- Carries a band saw's upper blade guide and sets its height.
- Datum: centre of the fixed clamp, 87 mm high, with a square opening of 28.3 mm. A plate closes the opening at the rear, and two nylon-tipped screws in it take up the bar's play; a knob presses from the side away from the band.
- The bar moves 150 mm down and 80 mm up from mid-position and must stop by itself at both ends, against the rear plate.
- Guide arm: 19 mm thick, on the band side, with an M10 and an M6 thread 227 and 182 mm below the datum at mid-position. The guide's foot is 281 mm below; the bar may not reach lower.
- Load: 250 N of feed thrust toward the front, 109 mm to the side of the bar and up to 304 mm below the clamp.
- Meat juice, daily washing; 200 a year.

The guide sits 109 mm to one side, so the thrust tries to turn the bar. A square bar resists that in a square clamp without a key. I take 28 mm bright 304 bar: its bending stress is 250 x 304/3,659 mm³ = 21 MPa, and it bends by 250 x 304³/(3 x 193,000 x 51,200) = 0.24 mm. It also twists over the 288 mm down to the arm's upper screw, which moves the guide by 250 x 109² x 288/(75,000 x 86,400) = 0.13 mm, so the guide gives 0.37 mm in all. If the nylon tips yield, the clamp's 0.3 mm of play adds up to 0.3 x 304/87 = 1.05 mm. Stiffness decides, not strength.

Two M6 threads in the rear face take screws whose heads stop the bar on the plate. They are 327 mm apart: 230 mm of travel, 87 mm of clamp and one 10 mm head. With room for the arm below, the bar comes to 490 mm.

The arm's screws pass through 11 and 6.6 mm holes, 14 and 59 mm from the foot. The foot ends 40 mm above the guide's. A further M6 thread sits near the top. The bar is sawn, drilled, tapped and polished for washing.

CAD program (OpenSCAD, mm):

```openscad
// Guide bar. z = 0 is its foot, 241 mm below the clamp's centre at mid-position; +x is the front, +y the band's side.
// The constants give heights from the floor.

$fn = 96;

PITCH = [[4, 0.7], [5, 0.8], [6, 1], [8, 1.25], [10, 1.5], [12, 1.75], [16, 1.5]];  // coarse threads, but M16 is a fine one
CLEAR = [[4, 4.5], [5, 5.5], [6, 6.6], [8, 9], [10, 11], [12, 13.5]];
BAR = 28;
BAR_Z = 1065;
BAR_L = 490;
CLAMP_Z = 1306;
CLAMP_H = 87;
ARM_SCREWS = [[10, 1079], [6, 1124]];
BAR_SCREW_Z = 1545;
GUIDE_DROP = 150;
GUIDE_RISE = 80;
BAR_STOP_Z = [CLAMP_Z + CLAMP_H / 2 + GUIDE_DROP + 5, CLAMP_Z - CLAMP_H / 2 - GUIDE_RISE - 5];
eps = 0.01;

// A blind thread with the rest of its pilot hole.
module tap(d, depth) {
    pitch = lookup(d, PITCH);
    pilot = round((d - pitch + 0.01) * 10) / 10;
    translate([0, 0, -eps]) {
        cylinder(d = d, h = depth + eps);
        cylinder(d = pilot, h = depth + 3 * pitch + eps);
    }
}

// the bar's face away from the band, not the saw's front
module front(z) {
    translate([0, -BAR / 2, z - BAR_Z]) rotate([-90, 0, 0]) children();
}

// the bar's rear face
module side(z) {
    translate([-BAR / 2, 0, z - BAR_Z]) rotate([0, 90, 0]) children();
}

difference() {
    translate([-BAR / 2, -BAR / 2, 0]) cube([BAR, BAR, BAR_L]);
    for (s = ARM_SCREWS)
        front(s[1]) translate([0, 0, -eps]) cylinder(d = lookup(s[0], CLEAR), h = BAR + 2 * eps);
    front(BAR_SCREW_Z) tap(6, 14);
    for (z = BAR_STOP_Z)
        side(z) tap(6, 14);
}
```
